This is the moving closure of a DN100 butterfly valve in heating and cooling lines. It turns 90 degrees on two short stems. Heights count from the pipe axis.

- Rubber seat: 103 mm bore, straight for 10 mm along the pipe. It wants 0.75 mm of squeeze all round.
- Seat flats for the stem seal: 38 mm across, 48 mm above and below the axis, to be pressed in by 1.25 mm.
- Upper stem, which drives: 12.9 mm square from 12 to 38 mm, then 15.95 mm round.
- Lower stem, a plain pivot: 15.95 mm round, ending 20 mm below the axis.
- The stems' nearest bushes are centred 66.5 mm above and below the axis.
- Pressure: 16 bar from either side when shut.
- Torque: 90 Nm, and 127 Nm if it jams.
- Water and glycol, -10 to 105 °C. When open it should obstruct little flow.
- Quantity: 3,000 a year.

Shut at 16 bar, the disc takes π/4 × 103² × 1.6 = 13.3 kN, half of it at each stem. A 28 mm round rib along the stem axis carries this. At the square hole the rib alone would see at most 6,650 N × 44.6 mm / 1,985 mm³ = 149 MPa, against about 205 for 316, and the plate beside it helps.

From its middle to its edge the plate thins from 14 to 5 mm, because bending falls towards the rim and a thin disc obstructs less flow. Investment casting gives this shape in stainless steel with little machining.

The crowned rim is ground to 104.5 mm for the 0.75 mm squeeze. The hub ends lie at 49.25 mm, with 2 mm rounded edges that ride onto the rubber without cutting it.

Two blind bores leave 24 mm of solid metal in the middle. The 13 mm square is broached, and its pilot hole runs 4 mm deeper to take the chips. Flared mouths guide the stems in.

The part in OpenSCAD (millimetres):

```openscad
// Disc.

$fn = 96;
eps = 0.01;

BORE = 103;
SEAT_D = 134;
SEAT_FLAT = 48;
RIM_SQUEEZE = 0.75;
HUB_SQUEEZE = 1.25;
DISC_T = 14;
DISC_RIM = 5;
RIM_CROWN = 1.25;
RIB_D = 28;
HUB_EDGE = 2;
DISC_R = BORE / 2 + RIM_SQUEEZE;
HUB = SEAT_FLAT + HUB_SQUEEZE;
STEM_D = 16;
DISC_SQUARE = 13;
SQUARE_Z = [11, 38];
LOWER_STEM_Z = [-87, -20];
LEAD_IN = 30;
SOCKET_MOUTH = 16.8;
END_PLAY = 0.4;

// A blind hole from z0 down to z1, with the point of a 140 degree drill.
module drilled(d, z0, z1) {
    point = d / 2 * tan(20);
    rotate_extrude()
        polygon([[0, z1 - point], [d / 2, z1], [d / 2, z0], [0, z0]]);
}

// The lead-in of a bore that runs down from z.
module mouth(bore, across, z) {
    depth = (across - bore + 0.2) / 2 / tan(LEAD_IN);
    translate([0, 0, z - depth])
        cylinder(h = depth + eps,
                 r1 = across / 2 - depth * tan(LEAD_IN),
                 r2 = across / 2 + eps * tan(LEAD_IN));
}

module oblong(width, length, radius) {
    offset(r = radius)
        square([width - 2 * radius, length - 2 * radius], center = true);
}

module rib() {
    r = RIB_D / 2 - HUB_EDGE;
    z = HUB - HUB_EDGE;
    rotate_extrude()
        polygon([
            [0, -HUB],
            for (a = [-90 : 7.5 : 0]) [r + HUB_EDGE * cos(a), -z + HUB_EDGE * sin(a)],
            for (a = [0 : 7.5 : 90]) [r + HUB_EDGE * cos(a), z + HUB_EDGE * sin(a)],
            [0, HUB]
        ]);
}

module disc_casting() {
    crown_r = (pow(DISC_RIM / 2, 2) + pow(RIM_CROWN, 2)) / (2 * RIM_CROWN);
    crown_a = asin(DISC_RIM / 2 / crown_r);
    steps = 24;

    intersection() {
        rotate([0, 90, 0])
            rotate_extrude($fn = 240)
                polygon([
                    [0, -DISC_T / 2],
                    [10, -DISC_T / 2],
                    for (i = [0 : steps])
                        let (a = crown_a * (2 * i / steps - 1))
                        [DISC_R - crown_r + crown_r * cos(a), crown_r * sin(a)],
                    [10, DISC_T / 2],
                    [0, DISC_T / 2]
                ]);
        cube([SEAT_D, SEAT_D, 2 * HUB], center = true);
    }
    rib();  // its round ends ride onto the seat's flats
}

difference() {
    disc_casting();

    // stem sockets
    translate([0, 0, -HUB - eps])
        cylinder(h = LOWER_STEM_Z[1] + END_PLAY + HUB + eps, d = STEM_D);
    translate([0, 0, SQUARE_Z[1] - END_PLAY])
        cylinder(h = HUB - SQUARE_Z[1] + END_PLAY + eps, d = STEM_D);

    drilled(DISC_SQUARE + 0.25, HUB + eps, SQUARE_Z[0] - 4);  // pilot and chip room

    translate([0, 0, SQUARE_Z[0]])
        linear_extrude(height = HUB - SQUARE_Z[0] + eps)
            oblong(DISC_SQUARE, DISC_SQUARE, 2);

    for (side = [0, 1])
        mirror([0, 0, side])
            mouth(STEM_D, SOCKET_MOUTH, HUB);
}
```
